- Turns with a rover's wheel and keeps sand out of the motor inside it, together with a fixed shield.
- Datum: the face that lies on the wheel; z points inboard, toward the shield.
- Wheel: a recess Ø124.4 mm, 3 mm deep, with four Ø2.2 pilot holes, 9 mm deep, on a 57.5 mm radius, for 2.9 x 9.5 mm tapping screws with heads 2.4 mm high.
- Shield: a Ø86 mm rim passes through the middle. A lip on it, Ø94 mm, faces this part at z = 6.
- The arm's face is at z = 9 mm.
- Nothing may rub; about 1 mm of air is wanted at rim and lip.
- 45 rpm, dry sand and grit.
- 40 a year.

Grit wears any rubbing seal, so this one works by a path with a corner in it. The bore is 88 mm, 1 mm clear of the shield's rim all round. The ring is 5 mm thick, which leaves 1 mm to the lip. Sand must pass the flat gap and then turn through the round one.

A ring separate from the wheel can be replaced when stones chip it. The load is slight, so PA12 printed from powder is enough, and it suits the small number.

The outside diameter is 124 mm, which sits in the recess with 0.2 mm a side and is centred by it. Four 3.2 mm holes have counterbores 6 mm wide and 2.4 mm deep, so the screw heads lie flush and cannot touch anything fixed. The 2.6 mm left under each head lets 6.9 mm of screw bite into the wheel. The exposed edges have 0.5 mm chamfers.

CAD program (CadQuery, mm):

```python
"""Seal ring. Origin: the face that lies on the wheel."""

import cadquery as cq

LEAD_IN = 0.5
SEAL_R = (44, 62)
SEAL_T = 5
SEAL_BOLT_R = 57.5
SEAL_SINK = (6, 2.4)


ring = (
    cq.Workplane("XY")
    .circle(SEAL_R[1])
    .circle(SEAL_R[0])
    .extrude(SEAL_T)
    .faces(">Z")
    .edges()
    .chamfer(LEAD_IN)
    .faces(">Z")
    .workplane(origin=(0, 0, SEAL_T))
    .polarArray(SEAL_BOLT_R, 0, 360, 4)
    .cboreHole(3.2, SEAL_SINK[0], SEAL_SINK[1])
)

result = ring
```
